- Lets a worker, reaching in through an arm port, lift a catalyst cartridge off its hook, draw it out and carry it.
- Datum: the middle of the cartridge's front edge. Its flat steel lid is 138 mm high, with a solid margin 15 mm wide along that edge; slots begin behind it.
- The hook is the top edge of an upright plate, 1.2 mm thick, set square to the pull. It stands 151.6 mm ahead of the datum and 21 mm below it.
- On the hook, the cartridge must not slide. Lifting by 5 mm must free it.
- Cartridge and handle together weigh 7.6 N and may be carried flat.
- They are baked together at 200 °C to renew the catalyst.
- 100 a year.

Baking at 200 °C rules out a plastic grip, so the whole handle is one flat piece of stainless 304, laser-cut and tumbled to take off the edges.

A tab, 12 x 74 mm, lies on the lid's solid margin and is welded there, 3 mm clear of the slots. From it a stem 16 mm high runs forward. A notch in its underside, 4 mm wide and 4 mm deep, drops over the hook; a 5 mm lift clears it. Beyond the hook a pistol grip hangs down, 24 mm wide with 87 mm free below the stem for four fingers.

Carrying it flat decides the thickness. The weight acts about 186 mm from the notch, where 12 mm of stem remains. At 3.42 mm that gives 7.6 x 186 x 6/(12 x 3.42²) = 60 MPa. Sheet of 1.21 mm would reach 480 MPa and bend. The grip's outer corners are rounded to 10 and 20 mm; the tab's stay square.

The part in build123d (millimetres):

```python
"""Cartridge handle. A pistol grip; the notch in its stem drops over the bracket's hook.

Origin: the middle of the lid's outer face, 75 mm behind the brief's datum; x runs to the rear, y up, z off the lid.
"""

from build123d import *

LINER_T = 1.21
CARTRIDGE_L = 150
BRACKET_AT = (-239, -5)
GRIP_T = 3.42
HOOK_AT = 13
HOOK_FLOOR = -16
CUT = Mode.SUBTRACT


def round_corner(sketch, point, radius):
    fillet(sketch.vertices().sort_by_distance(Vector(point))[0], radius)


edge, hook, seat = -CARTRIDGE_L / 2, BRACKET_AT[0] + HOOK_AT - LINER_T / 2, BRACKET_AT[1] + HOOK_FLOOR
low, high, front, rear, heel = seat - 4, seat + 12, hook - 52, hook - 28, -112
with BuildPart() as handle:
    with BuildSketch() as outline:
        Polygon((edge + 12, 20), (edge, 20), (edge, high), (front, high), (front, heel), (rear, heel), (rear, low), (edge, low), (edge, -54), (edge + 12, -54), align=None)
        for corner, r in (((front, high), 20), ((front, heel), 10), ((rear, heel), 10), ((rear, low), 10), ((edge, low), 10), ((edge, high), 10)):
            round_corner(outline, corner, r)
        with Locations((hook, low)):
            Rectangle(4, 2 * (seat - low), mode=CUT)
    extrude(amount=GRIP_T)

result = handle.part
```
